Eight of these wheels carry a 400 kg tracked machine on the inside of its rubber tracks, so 2,400 are needed a year. Measured from the wheel's middle on its axis, the track's running face is 66 mm away, and two rows of guide horns stand 20 mm up from it, reaching 28 mm to each side. The wheel turns on two sealed 6204 bearings (20 × 47 × 14 mm) on a fixed axle, their outer faces 52 mm from the middle; the walls that hold the axle are 69 mm from the middle. Each wheel normally carries 490 N, and 2000 N when the machine rocks over an edge, at about 120 rpm in mud and grit.

The horns must pass through the middle of the wheel, so it becomes a spool: two 132 mm rims with a 56 mm neck between them. The flanges start 30 mm from the middle, just outside the horns, and the neck leaves 18 mm over their tips.

Ductile iron, sand cast round a core, suits this shape. Turned from bar, the wheel would start at about 11 kg and finish near 3 kg, and at 2,400 a year that waste decides it. The flanges' outer faces lean 3 degrees and their inner faces 2.7, so that the pattern draws, and the inner corners are rounded.

Only the rims, the ends and the two bearing seats are turned. The seats are 0.015 mm under 47 mm, because the outer rings turn with the wheel and would creep in a loose fit. Each seat ends at a shoulder 38 mm from the middle. The cored bore leaves 7.5 mm of wall at the neck.

CAD program (CadQuery, mm):

```python
"""Roller."""

from math import radians, tan
import cadquery as cq

LEAD = 0.5  # lead-in chamfer
ROLLER_R = 66
ROLLER_HALF = 52
ROLLER_WAIST = 32
ROLLER_FLANGE = (30, 44)
ROLLER_NECK = 28  # between the flanges
DRAFT = 2
B6204 = (20, 47, 14)
SEAT_PRESS = 0.015


def both_ends(half):
    """A half section that is the same on both sides of z = 0."""
    return [*half, *[(r, -z) for r, z in half[::-1]]]


def seats(bearing, half):
    """The bore of a wheel from its middle outward: a bearing seat with shoulder and lead-in."""
    r, floor = (bearing[1] - SEAT_PRESS) / 2, half - bearing[2]
    return [(r - 3, floor), (r, floor), (r, half - LEAD), (r + LEAD, half)]


def roller_blank(stock=0):
    """The outside of a bottom roller from its end inward; the flanges' faces have draft."""
    lean = (ROLLER_R - ROLLER_WAIST) * tan(radians(DRAFT + 1))
    inner, outer = ROLLER_FLANGE
    return [(ROLLER_WAIST, ROLLER_HALF + stock), (ROLLER_WAIST, outer), (ROLLER_R + stock, outer - lean), (ROLLER_R + stock, inner + lean), (ROLLER_NECK, inner)]


def ring(radius, height):
    """Picks the circular edges of this radius at z = height and z = -height."""
    return lambda e: (
        e.geomType() == "CIRCLE"
        and abs(e.radius() - radius) < 0.01
        and abs(abs(e.Center().z) - height) < 0.01
    )


roller = (
    cq.Workplane("XZ")
    .polyline(both_ends([*seats(B6204, ROLLER_HALF), *roller_blank()]))
    .close()
    .revolve(360, (0, 0), (0, 1))
)
roller = roller.edges().filter(ring(ROLLER_WAIST, ROLLER_FLANGE[1])).fillet(3)
roller = roller.edges().filter(ring(ROLLER_NECK, ROLLER_FLANGE[0])).fillet(5)

result = roller
```
